The last reducer of a robot hangs under the wrist's drum, with the tool flange turning below it. The gap between drum and flange has to be closed against dust and splashing water.

- Datum: the drum's lower face, 224 mm across. Distances count downward.
- Reducer case: a flange 200 mm in diameter from 0 to 14 mm, then a body of 158 mm down to 49 mm. The flange has twelve clearance holes for M8 on a 186 mm circle, over threads 20 mm deep in the drum.
- Tool flange: a ground track of 140 mm from 50 to 63 mm, then a rim of 180 mm that turns through ±360°.
- A bought shaft seal, 140 × 160 × 10 mm, runs on that track.
- The reducer's 1,225 N m peak passes from its case into the drum by these screws.
- A 5 mm gauge pin through the rim, at radius 85 mm, marks zero.
- 300 a year.

The same screws can hold the reducer and this cover, so I make it a thick ring that clamps the reducer's flange to the drum. It is turned from C45, drilled on the mill and blackened.

The ring is 210 mm outside and bored 160 mm, which clears the 158 mm body and is also the seal's seat. A 200 mm recess takes the flange. It is 13.5 mm deep for a 14 mm flange, so the ring bears on the flange and stands 0.5 mm off the drum. The clamping force cannot bypass the reducer.

The lower end stops at 61 mm, 2 mm short of the turning rim. Twelve M8 heads sink flush into counterbores there. With 70 mm screws 17 mm of thread is in the drum. A reamed 5 mm hole at radius 85 mm takes the gauge pin.

The part in FreeCAD (millimetres):

```python
"""Output housing. The origin is the wrist's centre, with z up; the drum's lower face is at z = -153."""

import math
import FreeCAD as App
import Part
from FreeCAD import Vector


def polar(radius, angle):
    return (radius * math.cos(math.radians(angle)), radius * math.sin(math.radians(angle)))


def circle_of(count, d, first=0):
    return [polar(d / 2, first + 360 * k / count) for k in range(count)]


def zero_hole(x, y, z, depth=8):
    """With its axis at zero, a gauge pin goes through such a hole in one link into its twin in the other."""
    core = ream_drill(ZERO_PIN) / 2
    deep = depth + 0.5
    reamed = Part.makeCylinder(ZERO_PIN / 2, depth, Vector(x, y, z))
    drilled = Part.makeCylinder(core, deep - depth, Vector(x, y, z + depth))
    tip = Part.makeCone(core, 0, core / math.tan(math.radians(59)), Vector(x, y, z + deep))
    return reamed.multiFuse([drilled, tip])


LEAD = 0.6  # lead-in chamfers
CLEAR = {3: 3.4, 4: 4.5, 5: 5.5, 6: 6.6, 8: 9, 10: 11, 12: 13.5, 16: 17.5}
ZERO_PIN = 5
J6_ZERO = 85
J6_RV_FLANGE = 200
J6_RV_CASE_SPOTS = circle_of(12, 186, 15)
FLANGE_SEAL_D = 160
DRUM_FACE = -153

START = -214
END = DRUM_FACE - 0.5
SHOULDER = DRUM_FACE - 14


def ream_drill(d):
    return d - (0.2 if d <= 13 else 0.5)


def bolt_hole(x, y):
    """A counterbored hole from the lower face, through to the flange's seat."""
    head = Part.makeCylinder(14 / 2, 8, Vector(x, y, START))
    shank = Part.makeCylinder(CLEAR[8] / 2, SHOULDER - START + 1, Vector(x, y, START))
    return head.fuse(shank)


piece = Part.makeCylinder(210 / 2, END - START, Vector(0, 0, START))
piece = piece.cut(Part.makeCylinder(FLANGE_SEAL_D / 2, END - START + 2, Vector(0, 0, START - 1)))
piece = piece.cut(Part.makeCylinder(J6_RV_FLANGE / 2, END - SHOULDER + 1, Vector(0, 0, SHOULDER)))

# every rim gets a lead-in, but not the inner corner of the flange's seat
rims = [
    e for e in piece.Edges
    if isinstance(e.Curve, Part.Circle)
    and not (abs(e.Curve.Radius - J6_RV_FLANGE / 2) < 0.01 and abs(e.Curve.Center.z - SHOULDER) < 0.01)
]
piece = piece.makeChamfer(LEAD, rims)

holes = [bolt_hole(x, y) for x, y in J6_RV_CASE_SPOTS] + [zero_hole(J6_ZERO, 0, START)]
piece = piece.cut(holes)

result = piece
Part.show(result)
```
